Over a mower's battery goes a lid that the groundsman opens by hand, several times a day, in rain and sun. Datum is its hinge axis; x runs to the rear, z up.

The hinge is a 3 mm rod through two lugs whose inner faces are at y ±103.8. The housing's seat rises from z -43 at x 13 to z -36 at x 172, where the housing ends; it is about 277 mm wide, with rear corners of 85 mm radius. Under the lid, the battery's handle stands at x 92, 18 mm thick, y ±60, up to z -5. A 10 × 3 mm magnet in the housing, at x 157, y 0, faces up at z -27 and should hold the lid shut with a twin.

In front stands an antenna dome, 160 mm across, centred at x -94; its side rounds over from z 18 up to a top at z 41. The lid must stay open unaided. Volume is 1,000 a year.

Sun and rain point to ASA, and the curved roof with its skirt to injection moulding, 3 mm thick.

The roof runs over the battery's handle and out to x 184, so it overhangs the housing's back by 12 mm. That eave sheds water behind the seat and gives the fingers a grip. Seventeen small gussets, 14 mm apart, stiffen it. A skirt inside the edge reaches down to 1 mm above the seat.

At the front a raised strip takes the hinge rod. Its holes are 3.3 mm, formed by two slides in the mould. Opened by 119.5 degrees, the lid leans on the dome; it is then well past upright, so its own weight keeps it there. A boss under the roof holds the second magnet face to face with the housing's, and the shut lid rests there.

The model, in build123d:

```python
"""Hatch. The origin is the mower's, on the ground under its drive axle; the hinge axis lies at x -115, z 419."""

import math
from functools import cache
from build123d import *

def tan(degrees):
    return math.tan(math.radians(degrees))


def both(corners):
    """Corners on the +y side, and their mirror images."""
    return [*corners, *((c[0], -c[1], *c[2:]) for c in reversed(corners) if c[1])]


ADD, CUT, KEEP = Mode.ADD, Mode.SUBTRACT, Mode.INTERSECT
SIDES = (-1, 1)
WALL = 3
DRAFT = 1
CORNER = WALL / 2
MAGNET_SEAT = 10.1
HOUSING_ROWS = [(242, -448.5, 148.5, 62), (325, -438, 142.5, 59), (440, -391, 134, 55)]
ROOF_ROWS = [(-470, 373, 376), (-390, 388, 392), (-310, 402, 408), (-230, 408, 416), (-150, 411, 420), (-70, 413, 421.5), (10, 415, 422), (90, 401, 406)]
ROOF_EDGE, ROOF_FALL = 112, 0.5
HATCH_SEAM = [(-106, 440), (-102, 376, 20), (100, 385), (100, 440)]
HINGE_X, HINGE_Z, HINGE_Y, HINGE_PIN = -115, 419, 103, 3
HINGE_STRIP = [(-123, 400), (-122.6, 423, 2), (-119, 427, 3), (-106, 424.5, 4), (-90, 400)]
HINGE_FOOT = [(-130, 417), (-108, 410.5), (-85, 410.5)]
HATCH_LIP = 69
CATCH = (42, 0, 392)  # magnet catch


def peg(d, root, tip, mode=ADD, draft=DRAFT):
    """A moulded post or cored hole along z at the current locations: d across at its tip, wider at its root."""
    wide = d + 2 * abs(tip - root) * tan(draft)
    with Locations((0, 0, (root + tip) / 2)):
        Cone(*((wide / 2, d / 2) if root < tip else (d / 2, wide / 2)), abs(tip - root), mode=mode)


def rod(d, z0, z1, mode=ADD):
    """A cylinder along z at the current locations."""
    with Locations((0, 0, (z0 + z1) / 2)):
        Cylinder(d / 2, abs(z1 - z0), mode=mode)


def rounded(corners, grow=0):
    """A face from corners (x, y) or (x, y, radius), grown outward by grow."""
    spots = [Vector(c[0], c[1]) for c in corners]
    hand = math.copysign(1, sum(a.cross(b).Z for a, b in zip(spots, spots[1:] + spots[:1])))
    arcs = []
    for k, c in enumerate(corners):
        back, on = (spots[k] - spots[k - 1]).normalized(), (spots[(k + 1) % len(spots)] - spots[k]).normalized()
        a, b = (Vector(v.Y, -v.X) * hand for v in (back, on))
        at = spots[k] + (a + b) * (grow / (1 + a.dot(b)))
        if len(c) < 3 or not c[2]:
            arcs.append([at])
            continue
        r = max(c[2] + grow * math.copysign(1, back.cross(on).Z * hand), 0.4)
        half = math.acos(back.dot(on)) / 2
        arcs.append([at - back * (r * math.tan(half)), at + (on - back).normalized() * (r / math.cos(half) - r), at + on * (r * math.tan(half))])
    edges = []
    for arc, following in zip(arcs, arcs[1:] + arcs[:1]):
        edges += [Edge.make_three_point_arc(*arc)] if len(arc) > 1 else []
        edges.append(Edge.make_line(arc[-1], following[0]))
    return Face(Wire(edges))


def tapered(corners, root, tip, grow=0, draft=DRAFT, plane=Plane.XY):
    """A drafted prism: the outline, grown by grow, at its tip, and wider at its root."""
    ends = [(root, grow + abs(tip - root) * tan(draft)), (tip, grow)]
    return Solid.make_loft([(plane.offset(z) * rounded(corners, g)).outer_wire() for z, g in ends], ruled=True)


def prism(corners, z0, z1, plane=Plane.XY, grow=0):
    return Solid.extrude(plane.offset(z0) * rounded(corners, grow), plane.z_dir * (z1 - z0))


def rib(a, b, root, tip, thick=1.6):
    """A drafted rib from a to b in plan."""
    a, b = Vector(a), Vector(b)
    side = Vector(0, 0, 1).cross(b - a).normalized() * (thick / 2)
    return tapered([tuple(p)[:2] for p in (a - side, b - side, b + side, a + side)], root, tip, draft=0.6)


def inside_corners(part, least=40, looking=0):
    """The edges at which two faces of a part meet in a hollow and turn by least degrees or more; looking: 1 for those that open upward only, -1 downward."""
    normals, corners = {}, ShapeList()
    for face in part.faces():
        for edge in face.edges():
            normal = face.normal_at(edge @ 0.5)
            other = normals.setdefault(edge, normal)
            if normal.get_angle(other) > least and normal.cross(other).dot(edge % 0.5) < 0 and (normal + other).Z * looking >= 0:
                corners.append(edge)
    return corners


def longer(length):
    """Picks the edges that run along a wall, and leaves those at ribs and steps."""
    return lambda edge: edge.length > length


def across(face, half=400):
    """A side outline (x, z), extruded across the whole width."""
    return Solid.extrude(Plane.XZ.offset(-half) * face, (0, -2 * half, 0))


@cache
def roof(wall=0):
    """All that lies under the crowned roof and its two chamfers."""
    sections = []
    for x, edge, crown in ROOF_ROWS:
        y, z, out = ROOF_EDGE - wall / 5, edge - wall, 60
        spots = [(x, -y - out, 200), (x, y + out, 200), (x, y + out, z - out * ROOF_FALL), (x, y, z), (x, 0, crown - wall), (x, -y, z), (x, -y - out, z - out * ROOF_FALL)]
        sections.append(Wire([*(Edge.make_line(*spots[k:k + 2]) for k in (0, 1, 2)), Edge.make_three_point_arc(*spots[3:6]), Edge.make_line(*spots[5:]), Edge.make_line(spots[6], spots[0])]))
    return Solid.make_loft(sections)


HINGES = [Plane((HINGE_X, s * HINGE_Y, HINGE_Z), z_dir=(0, s, 0)).location for s in SIDES]


def hinge_strip(wall):
    ends = [(HINGE_Y + 0.3 - wall, 395), (HINGE_Y - 0.3 - wall, 430)]
    return across(rounded(HINGE_STRIP, -wall)) & prism([*ends, *((-y, z) for y, z in reversed(ends))], -130, -80, Plane.YZ)


@cache
def make_hatch():
    half, back, front = HOUSING_ROWS[2][2] + 3, HOUSING_ROWS[2][3] + 2, HATCH_SEAM[1][0]
    plan = lambda x, y, r: both([(-140, y), (x, y, r)])
    with BuildPart() as skirt:
        add(tapered(plan(back, half - 0.6, 85), 425, 370, -0.6, 0.6))
        for y in range(-112, 113, 14):  # gussets under the lip
            x = back - 85 + math.sqrt(85 ** 2 - max(abs(y) - half + 85, 0) ** 2)
            add(across(rounded([(x - 6, 386), (x - 1.5, 386), (x + 10, 408), (x + 10.3, 425), (x - 6, 425)])) & rib((x - 8, y), (x + 12, y), 426, 385, 1.3))
        add(tapered(plan(back, half - 0.6, 85), 360, 426, -3.9, 0.6), mode=CUT)
        with Locations(CATCH[:2]):
            peg(13.5, 425, CATCH[2])
    with BuildPart() as room:
        add(roof(WALL))
        add(skirt.part, mode=CUT)
        add(hinge_strip(2.5))
    with BuildPart() as hatch:
        add(roof())
        add(tapered(plan(HATCH_LIP, half + 0.4, 95), 430, 370, -0.4), mode=KEEP)
        add(across(rounded(HATCH_SEAM, -1)), mode=KEEP)
        add(hinge_strip(0) & across(rounded([*HINGE_FOOT, (-85, 440), (-130, 440)])))
        add(room.part, mode=CUT)
        for least, radius in ((110, CORNER / 2), (60, CORNER)):  # the roof on the skirt: under the narrow eaves, then inside
            fillet(inside_corners(hatch.part, least, looking=-1).filter_by(longer(40)), radius)
        fillet(inside_corners(hatch.part, 50, looking=1).filter_by(longer(40)), CORNER)  # the hinge strip on the roof
        with Locations(CATCH[:2]):
            rod(MAGNET_SEAT, CATCH[2], CATCH[2] + 3, CUT)
            peg(8, CATCH[2], 415.5, CUT)
        with Locations(*HINGES):
            rod(HINGE_PIN + 0.3, -4, 1, CUT)
    return hatch.part


result = make_hatch()
```
